A gantry's beam stands on edge across two carriages. This piece ties its left end to the carriage below, and has to set the beam square to the travel without a gauge.

Origin: on the carriage's top face (y = 0), in the plane of the beam's back (z = 0, forward positive). The carriage is 42 mm wide and reaches from z -2 to z 58. It has four M4 threads on a 30 mm square centred at z 28. The beam is 20 mm thick and 80 mm high, and its lower edge is at y 10. Its back takes M5 screws 20 mm apart across, at y 30 and 70. Another carriage runs along the beam's front, down to y 10.

With the load at this end, the piece sees a forward tipping moment of about 11 N m. Two cable clips with M5 screws go on its back. Behind the carriage, only the top 5 mm of its end face may be used. 300 a year.

An angle in one piece has no joint that could shift. It is sawn from 6061-T6 angle, 40 mm wide, and milled in five set-ups.

A heel, 3 mm thick and 4 mm deep, hangs behind the carriage. Pushed forward against the carriage's end face before the screws are tightened, it squares the beam.

The foot is 10 mm thick under the beam and 9 mm in front of it. The beam stands on that land, and the carriage on its front clears the foot by 1 mm. The M4 heads are sunk, since two of them lie under the beam.

The upright part is 10 mm thick and 80 mm high, enough to surround the upper M5 screws at y 70. A round relief of 4 mm in the inner corner lets the beam seat on both faces. It leaves 9.2 mm, where 11 N m makes 11,000 / 564 = 20 MPa. Two M5 threads on the centre line take the clips.

CAD program (OpenSCAD, mm):

```openscad
// Left upright.

$fn = 96;
eps = 0.01;

// [screw size, value]
CLEARANCE = [[2.5, 2.7], [3, 3.4], [4, 4.5], [5, 5.5]];
COUNTERBORE_D = [[2.5, 5], [3, 6], [4, 7.5], [5, 9.5]];
COUNTERBORE_DEPTH = [[2.5, 2.7], [3, 3.2], [4, 4.3], [5, 5.5]];
WIDE_W = 80;
WIDE_H = 20;
NARROW_SLOT_SPAN = 20;
WIDE_SLOT_SPAN = 40;
CARRIAGE_L = 60;
TOOL_HOLES = 30;
BRACKET_W = 40;
BRACKET_T = 10;
RISER_L = 56;
RISER_GRIP = 4;
RISER_STEP = 1;  // the beam stands on a land, so that its carriage clears the riser
ROOT_D = 4;  // round relief between riser and upright
ROOT_OFFSET = 1.2;
HEEL_AT = (CARRIAGE_L - RISER_L) / 2;  // it lies against the carriage's end, and squares the beam
HEEL_T = 3;
HEEL_H = 4;
LEFT_UPRIGHT_H = 80;  // ends below the beam's edge
CLIP_HOLE_SPAN = 14;

function pair(span, middle = 0) = [middle - span / 2, middle + span / 2];

function grid(width, height, x = 0, y = 0) =
    [for (u = pair(width, x), v = pair(height, y)) [u, v]];

// Enters the face at z = 0 and goes down through the bracket
module counterbored_hole(size, depth) {
    translate([0, 0, -BRACKET_T - eps])
        cylinder(d = lookup(size, CLEARANCE), h = BRACKET_T + 2 * eps);
    translate([0, 0, -depth])
        cylinder(d = lookup(size, COUNTERBORE_D), h = depth + eps);
}

UPRIGHT_SLOT_SCREWS = grid(NARROW_SLOT_SPAN, WIDE_SLOT_SPAN, y = BRACKET_T + WIDE_W / 2);
RISER_SCREWS = grid(TOOL_HOLES, TOOL_HOLES, y = RISER_L / 2);
ROOT = [BRACKET_T + ROOT_OFFSET, ROOT_OFFSET];
UPRIGHT_CLIP_HOLES = [for (y = pair(CLIP_HOLE_SPAN, BRACKET_T + WIDE_W / 2)) [0, y]];
height = LEFT_UPRIGHT_H;

low = BRACKET_T - RISER_STEP;

// Side view: y to the right, z up
module profile() {
    difference() {
        polygon([
            [0, RISER_L], [0, -HEEL_AT],
            [-HEEL_H, -HEEL_AT], [-HEEL_H, -HEEL_AT - HEEL_T],
            [0, -HEEL_AT - HEEL_T], [0, -BRACKET_T],
            [height, -BRACKET_T], [height, 0],
            [BRACKET_T, 0], [BRACKET_T, WIDE_H],
            [low, WIDE_H], [low, RISER_L]
        ]);
        translate(ROOT)
            circle(d = ROOT_D);
    }
}

difference() {
    rotate([90, 0, 90])
        linear_extrude(height = BRACKET_W, center = true)
            profile();

    for (p = RISER_SCREWS)
        translate([p[0], BRACKET_T, p[1]])
            rotate([-90, 0, 0])
                counterbored_hole(4, BRACKET_T - RISER_GRIP);

    for (p = UPRIGHT_SLOT_SCREWS)
        translate([p[0], p[1], -BRACKET_T])
            rotate([180, 0, 0])
                counterbored_hole(5, lookup(5, COUNTERBORE_DEPTH));

    for (p = UPRIGHT_CLIP_HOLES)
        translate([p[0], p[1], -BRACKET_T - eps])
            cylinder(d = 5, h = BRACKET_T + 2 * eps);
}
```
